Under a child's prosthetic palm, two flaps hold the residual hand up against the padding. Design the outer flap. Lengths along the hand count from the flap's rear edge.

- The shell's side walls are 56 mm apart inside and 4.5 mm thick. The flap is fixed under one wall's lower rim.
- Two screws of 2.2 mm enter that rim 2.4 mm outside the wall's inner face, at 11.5 and 43.5 mm.
- A bar 51 mm long and 4.8 mm wide presses the flap on the rim. It ends flush with the wall's inner face and has a 1.5 mm edge radius there.
- The inner flap comes from the opposite wall and lies on the skin, hooks outward, about 20 mm below the rim.
- Hand width 51 mm.
- The hand pushes this side down with 24 N.
- Closed with the other hand; sweat; 30 a year.

The flap is cut from double-sided hook-and-loop tape, 51 mm wide to match the bar and 1.5 mm thick. Turning its loops to the skin lets it close on the inner flap's hooks without hardware.

From the rim it turns down round the bar's edge, which keeps it close to the wall. With a flap on each side, 53 mm remain for the 51 mm hand. It then runs under the palm and laps the other flap by about 37 mm, of which 10 mm can be let out. The cut length is about 67 mm.

Two 2.4 mm holes take the screws. They lie 4.4 mm from the cut end, two screw diameters, so that the tape doesn't tear out. The bar presses the whole width, so the holes mainly locate the tape and don't carry the 24 N alone.

CAD program (build123d, mm):

```python
"""Palm strap."""

from math import atan2, copysign, cos, degrees, radians, sin, tan
from build123d import *

FLOOR_Z = -8
PALM_INSIDE_HALF = 28
STRAP_SCREW_X, STRAP_SCREW_Y = (16, 48), 30.4
STRAP_W = 51
STRAP_T = 1.5
STRAP_PLAY = 0.1
STRAP_END = 1.5  # the straight at each tail
PALM_LAP = (-27.6, 15, 20)
PALM_STRAP_X, TAB_EDGE = 4.5, 4.4  # the flap's rear edge from the wrist axis, as STRAP_SCREW_X is; a screw to the cut end
CLAMP_W = 2 * (STRAP_SCREW_Y - PALM_INSIDE_HALF)
STRAP_HOLE_D = 2.4
SIDES = (-1, 1)


def bends(corners):
    """Each rounded corner of a line as (start, centre, end, radius, degrees turned to the left)."""
    found = []
    for before, (y, z, radius), after in zip(corners, corners[1:], corners[2:]):
        corner = Vector(y, z)
        come, go = (corner - Vector(before[:2])).normalized(), (Vector(after[:2]) - corner).normalized()
        turn = atan2(come.cross(go).Z, come.dot(go))
        setback = radius * tan(abs(turn) / 2)
        start = corner - come * setback
        centre = start + Vector(-come.Y, come.X) * copysign(radius, turn)
        found.append((start, centre, corner + go * setback, radius, degrees(turn)))
    return found


def rounded_line(corners):
    """The straights and arcs through corners (y, z, radius)."""
    edges, last = [], Vector(corners[0][:2])
    for start, centre, end, radius, _ in bends(corners):
        crest = centre + ((start + end) / 2 - centre).normalized() * radius
        edges += [Edge.make_line(last, start), Edge.make_three_point_arc(start, crest, end)]
        last = end
    return [*edges, Edge.make_line(last, corners[-1][:2])]


def beside(corners, gap):
    """The corners of the parallel line that lies gap to the left."""
    ways = [(Vector(b[:2]) - Vector(a[:2])).normalized() for a, b in zip(corners, corners[1:])]
    moved = []
    for (y, z, radius), come, go in zip(corners, ways[:1] + ways, ways + ways[-1:]):
        shift = (come + go) * (gap / (1 + come.dot(go)))
        moved.append((y - shift.Y, z + shift.X, radius and radius - gap * copysign(1, come.cross(go).Z)))
    return moved


def band(corners, thickness):
    """The section of a strip of even thickness about its middle line."""
    left, right = (beside(corners, side * thickness / 2) for side in SIDES)
    ends = [Edge.make_line(left[k][:2], right[k][:2]) for k in (0, -1)]
    face = Face(Wire([*rounded_line(left), *rounded_line(right), *ends]))
    return face if face.normal_at().Z > 0 else -face


TIGHT_R = 1.5 * STRAP_T + 0.05  # middle line of a strap's tightest bend


def lapped_tail(side, top, lap, splay=0):
    """Corners of a flap that comes down from top (y, z), leaning out by splay, and runs under a limb to its free end.
    The inner comes down at +Y; the outer comes down at -Y and lays its loops on the inner one's hooks."""
    bottom, radius, angle = lap
    turn = radians(angle)
    corners = [(top[0] + (top[1] - bottom + layer) * tan(radians(splay)), bottom - layer, radius + layer)
               for layer in (0, STRAP_T + STRAP_PLAY)]
    (near_y, z, r), (far_y, _, far_r) = corners[::side]
    setback = r * tan(turn / 2)
    y, last = far_y - far_r * tan(radians(45 + splay / 2)) + setback, setback + STRAP_END
    return [(side * near_y, z, r), (-side * y, z, r), (-side * (y + last * cos(turn)), z + last * sin(turn), 0)]


def palm_strap_line(side):
    """From its tab under one wall, round the clamp's edge, to its tail under the residual hand."""
    top, run_y = FLOOR_Z - STRAP_T / 2, STRAP_SCREW_Y - (CLAMP_W + STRAP_T) / 2
    tail = lapped_tail(side, (run_y, top), PALM_LAP)
    return [(side * (STRAP_SCREW_Y + TAB_EDGE), top, 0), (side * run_y, top, TIGHT_R), *tail]


def strip(line, thickness, width):
    with BuildPart() as piece:
        with BuildSketch(Plane.YZ):
            add(band(line, thickness))
        extrude(amount=width)
    return piece.part


side = -1

with BuildPart() as strap:
    add(strip(palm_strap_line(side), STRAP_T, STRAP_W))
    with Locations([(x - PALM_STRAP_X, side * STRAP_SCREW_Y, FLOOR_Z) for x in STRAP_SCREW_X]):
        Hole(STRAP_HOLE_D / 2)

result = strap.part
```
